Two soft-cased lithium packs lie side by side on a drone's aluminium tray, held down by straps. They need a cushion between them and the metal. Datum: centre of the tray; x lengthways, y across.

- Packs: each 171 x 50 mm and 1.5 kg, together covering y = ±50. Shock 4 g.
- Fourteen rubber mounts stand 2 mm above the tray, with lips 12 mm across: at y = ±42 with x = 0, ±22 and ±66, and at y = ±14 with x = ±66. The packs must not rest on them.
- Slots in the tray start at x = ±80 and stay open. Two windows in it, 24 mm along x and 52 mm across, centred at x = ±16, give no support.
- The cushion stays on the tray when packs are changed.
- Number needed: 1,200 a year.

The rubber mounts set the thickness. They stand 2 mm high, so 3 mm of foam leaves 1 mm to compress before a pack touches one. The packs weigh 29 N on roughly 11,000 mm² of supported foam, 2.6 kPa at rest and 10.5 kPa at 4 g. The straps press too: drawn to 20 N, a snug hand pull, each of the two bears down with 40 N, together 7.3 kPa more. So the foam must give less than a third of its thickness at 18 kPa.

The outline is 156 x 100 mm: as wide as both packs, and 2 mm short of the tray's slots at each end. Fourteen holes of 12.6 mm clear the lips by 0.3 mm all round. The outer ones leave a web of only 1.7 mm at the long edges, which is enough because the pad is stuck down.

A flat outline with round holes is a steel-rule die's work: one stroke cuts a pad from sheet.

The model, in FreeCAD:

```python
"""Battery pad."""

import FreeCAD as App
import Part
from FreeCAD import Vector

TRAY_SLOT_XS = (-94, -83, 83, 94)
PACK_W = 50
PACK_PAD_T = 3
BALL_LIP = 12
BALL_XS, BALL_Y, BALL_END_Y = (-66, -22, 0, 22, 66), 42, 14
SIDES = (-1, 1)
BALLS = [*((x, s * BALL_Y) for x in BALL_XS for s in SIDES), *((sx * BALL_XS[-1], sy * BALL_END_Y) for sx in SIDES for sy in SIDES)]

length, width = 2 * TRAY_SLOT_XS[2] - 10, 2 * PACK_W
pad = Part.makeBox(length, width, PACK_PAD_T, Vector(-length / 2, -width / 2, 0))
pad = pad.makeFillet(4, [e for e in pad.Edges if abs(e.BoundBox.ZLength - PACK_PAD_T) < 0.01])
pad = pad.cut([Part.makeCylinder(BALL_LIP / 2 + 0.3, PACK_PAD_T + 2, Vector(x, y, -1)) for x, y in BALLS])

result = pad
Part.show(result)
```
